This lid covers the camera pod in an inspection robot's nose. Datum: the robot's middle, y negative towards the nose. The pod is 88 wide and ends at y = -10 with corners of 14 radius; the lid's seat lies 3 below the top and starts at y = -135.7. Three M3 threads are at (±39.5, -121) and (0, -60.5). The camera turns about a point at y = -121, 19.5 below the top, and must see straight up; its recess is 71 wide there. Behind it, a 75.4 x 26 card hatch, from x = -36 to 39.4 and centred on y = -79, must lift out, hooked by an 11 x 10 tongue, 3 thick, that reaches 4 beyond its x = -36 end at y = -74. Electronics lie under that hatch, and drips through its gap must not reach them. Their room ends 2 inside the pod's sides; its front wall runs from (±38, -107) to (±24, -80) and straight across between. The rear thread's post, 9 across, stands in it. 300 a year.

The lid needs ribs and lips below a flat top, so it is printed in ASA and not cut from sheet. It is printed face down, which makes the visible side the flattest. The lip then overhangs the hatch's opening by 2.7, and is printed on support. The floor and rim of its pocket bridge 11 from wall to wall, so that no support is shut in behind the rim.

The plate is 3 thick, 88 wide and 125.5 long. A notch, 74 wide at the front and narrowing to 36 at y = -99.5, opens the view overhead. A brow 2.4 thick hangs 4 down round the notch's edge and stiffens it between the recess walls. It starts at y = -127, where the walls leave it 0.8, and has its full thickness from y = -121.5.

The card hatch has 0.2 of gap round it, and 0.8 at the end away from its tongue. A lip 3.5 thick runs beneath that gap wherever the electronics' room lies below, reaching 2.5 outside the hatch and 2.5 under it (2.4 and 1.9 at the end away from the tongue), so that a drip lands on the lip. From a flat lip the water would creep on under the hatch and reach the electronics, so a gutter 1.5 wide and 1.5 deep runs under the gap. Its outer side is flush with the opening, which leaves 0.6 of wall beside the rear post; centred under the gap, it would break through there. At the tongue's end the lip drops into a pocket that gives the tongue room to dip as the hatch swings. The gutter spills into this pocket. Off an open floor the water would run into the electronics, so the floor lies 6 below the tongue's room, behind a rim 6 high. That holds 5.8 x 11 x 6 = 383 mm3, or seven drips of 0.05 ml; 2 deep, it would hold two. The pocket has no outlet: it must be soaked dry with a strip of paper whenever the hatch is off, and a long wetting would overfill it. It holds seven drips only while the robot is level: at 20 degrees nose down it holds 5.8 x 11 x (6 - 11 x tan 20° / 2) = 255 mm3, or five, and if the robot is hung by its tail the water pours out past the tongue onto the electronics. After a wetting the robot must be carried level until the pocket is dry. The gutter's two front ends are closed, and the 0.2 left there between lip and pod is filled with a dab of silicone once the lid is screwed down. Three countersunk M3 screws lie flush.

The model, in build123d:

```python
"""Pod lid. x and y run from the robot's middle; z = 0 is the lid's underside, 3 below the robot's top."""

from build123d import *

NOSE_Y = 154
TOP = 30
SHEET = 3
SEAM = 0.2
LEDGE = TOP - SHEET
BOSS_D = 8
BATTERY_HATCH = [(-78, 15), (-21.5, 15), (-21.5, 47.5), (70, 47.5), (70, 90), (-78, 90)]
CARD_HATCH = (76, 26)  # before the end away from its tongue is cut back by 0.6
CARD_HATCH_AT = (2, -79)
TONGUE, TONGUE_LAP, CARD_TONGUE_Y, BATTERY_TONGUES_Y = (11, 10), 4, -74, (35, 68)
LIP_OUT, LIP_IN, LIP_T = 2.5, 2.5, 3.5  # a lip runs under the card hatch's seam, so far beyond that size and under it
GUTTER = 1.5  # its width and depth, in the lip under the seam
POCKET_PLAY, POCKET_WALL, TONGUE_DIP = 0.5, 1.2, 1.2  # the lip drops round the tongue, which dips as the hatch swings
SUMP = 6  # so far below the tongue's room lies the pocket's floor, which holds the drips behind a rim
POD_X = 44
POD_BACK = -10
POD_CORNER = 14
POD_WALL = 2
LID_FRONT, LID_NOTCH, BROW = -135.5, [(37.2, -135.5), (32, -119), (18, -99.5)], (2.4, 4)
LID_SCREWS = [(-39.5, -121), (39.5, -121), (0, -60.5)]
RECESS_X, RECESS_BACK, BULKHEAD_T = 35.5, -84, 4
POD_ROOM = [(24, RECESS_BACK + BULKHEAD_T), (38, -107), (POD_X, -107), (POD_X, 0)]
DOWN = (Align.CENTER, Align.CENTER, Align.MAX)
CLEARANCE = {2: 2.4, 2.5: 2.9, 3: 3.4, 4: 4.5}
SUNK_HEAD = {2: 4.5, 3: 6.75}  # ISO 10642


def closed(half):
    """The outline that a right half makes with its mirror image."""
    return [*half, *((-x, y) for x, y in reversed(half))]


def upright(points, z):
    return [Pos(x, y, z) for x, y in points]


CARD_HATCH_END, BATTERY_HATCH_END = CARD_HATCH_AT[0] - CARD_HATCH[0] / 2, BATTERY_HATCH[0][0]
TONGUES = [Pos(x - TONGUE_LAP + TONGUE[0] / 2, y, LEDGE - SHEET) for x, y in [(CARD_HATCH_END, CARD_TONGUE_Y), *((BATTERY_HATCH_END, y) for y in BATTERY_TONGUES_Y)]]


def outline(points, mode=Mode.ADD):
    """A polygon in the open sketch, whichever way its points run."""
    turns = sum(a[0] * b[1] - a[1] * b[0] for a, b in zip(points, [*points[1:], points[0]]))
    Polygon(*(points if turns > 0 else points[::-1]), align=None, mode=mode)


def block(xs, ys, zs, mode=Mode.ADD):
    """A box between limits."""
    with Locations((min(xs), min(ys), min(zs))):
        Box(abs(xs[1] - xs[0]), abs(ys[1] - ys[0]), abs(zs[1] - zs[0]), align=Align.MIN, mode=mode)


def bore(places, d, depth, lead_in=0):
    """Holes that go down from their places."""
    with Locations(*places):
        Cylinder(d / 2, depth, align=DOWN, mode=Mode.SUBTRACT)
        if lead_in:
            Cone(d / 2, d / 2 + lead_in, lead_in, align=DOWN, mode=Mode.SUBTRACT)


def countersink(places, size, depth):
    bore(places, CLEARANCE[size], depth, (SUNK_HEAD[size] - CLEARANCE[size]) / 2)


def pod_plan(grow=0, z=0):
    with BuildSketch(Plane.XY.offset(z)) as plan, Locations((0, POD_BACK + grow)):
        RectangleRounded(2 * (POD_X + grow), 2 * NOSE_Y, POD_CORNER + grow, align=(Align.CENTER, Align.MAX))
    return plan.sketch


def card_hatch_plan(grow=0):
    with BuildSketch() as plan, Locations(CARD_HATCH_AT):
        Rectangle(CARD_HATCH[0] + 2 * grow, CARD_HATCH[1] + 2 * grow)
    return plan.sketch


def span(at, size):
    """The limits in x and y of a box round a point."""
    return [(middle - length / 2, middle + length / 2) for middle, length in zip(at, size)]


def pocket(xs, ys, depth, top, grow):
    """Where a lip drops so far below top, to pass what hangs from a hatch between these limits: the room (grow 0), or with the walls round it."""
    (x0, x1), (y0, y1), more = xs, ys, POCKET_PLAY + grow
    block((x0 - more, x1 + more), (y0 - more, y1 + more), (top - depth - grow, top), Mode.ADD if grow else Mode.SUBTRACT)


def tongue_pockets(tongues, top, grow=0):
    for tongue in tongues:
        pocket(*span(tongue.position, TONGUE), SHEET + TONGUE_DIP, top, grow)


def pod_room_plan():
    with BuildSketch() as plan:
        outline(closed(POD_ROOM))
        add(pod_plan(-POD_WALL), mode=Mode.INTERSECT)
    return plan.sketch


def card_lip():
    """It hangs from the lid under the card hatch's seam, wherever that crosses the electronics' room. Its gutter spills into the tongue's pocket."""
    (tongue_tip, _), tongue_ys = span(TONGUES[0].position, TONGUE)
    pocket_end = CARD_HATCH_END + LIP_IN - POCKET_WALL - POCKET_PLAY  # the pocket's inner wall stands on the lip's inner edge
    with BuildPart() as lip:
        extrude(card_hatch_plan(LIP_OUT), -LIP_T)
        for grow in (POCKET_WALL, 0):
            pocket((tongue_tip, pocket_end), tongue_ys, SHEET + TONGUE_DIP + SUMP, 0, grow)
        tongue_pockets(TONGUES[:1], 0)  # the tongue's way, which leaves a rim of the inner wall
        # The gutter, flush with the hatch's opening and closed where it nears the room's walls
        with BuildSketch():
            add(pod_room_plan())
            offset(amount=-SEAM - POCKET_WALL, kind=Kind.INTERSECTION)
            add(card_hatch_plan(SEAM), mode=Mode.INTERSECT)
            add(card_hatch_plan(SEAM - GUTTER), mode=Mode.SUBTRACT)
        extrude(amount=-GUTTER, mode=Mode.SUBTRACT)
        with BuildSketch():
            add(pod_room_plan())
            offset(amount=-SEAM, kind=Kind.INTERSECTION)
            add(card_hatch_plan(-LIP_IN), mode=Mode.SUBTRACT)
            with Locations(LID_SCREWS[2]):
                Circle((BOSS_D + 1) / 2 + SEAM, mode=Mode.SUBTRACT)
        extrude(amount=-TOP, mode=Mode.INTERSECT)
    return lip.part


lip = card_lip()
with BuildPart() as lid:
    extrude(pod_plan(), SHEET)
    split(bisect_by=Plane.XZ.offset(-LID_FRONT), keep=Keep.BOTTOM)
    # A brow hangs from the notch's edge, between the walls of the recess
    with BuildSketch():
        outline(closed(LID_NOTCH))
        offset(amount=BROW[0], kind=Kind.INTERSECTION)
        with Locations((0, LID_NOTCH[1][1] - 8)):
            Rectangle(2 * (RECESS_X - SEAM), NOSE_Y, align=(Align.CENTER, Align.MIN), mode=Mode.INTERSECT)
    extrude(amount=-BROW[1])
    with BuildSketch(Plane.XY.offset(-BROW[1])):
        outline(closed(LID_NOTCH))
        add(card_hatch_plan(SEAM))
    extrude(amount=SHEET + BROW[1], mode=Mode.SUBTRACT)
    add(lip)
    countersink(upright(LID_SCREWS, SHEET), 3, SHEET)

result = lid.part
```
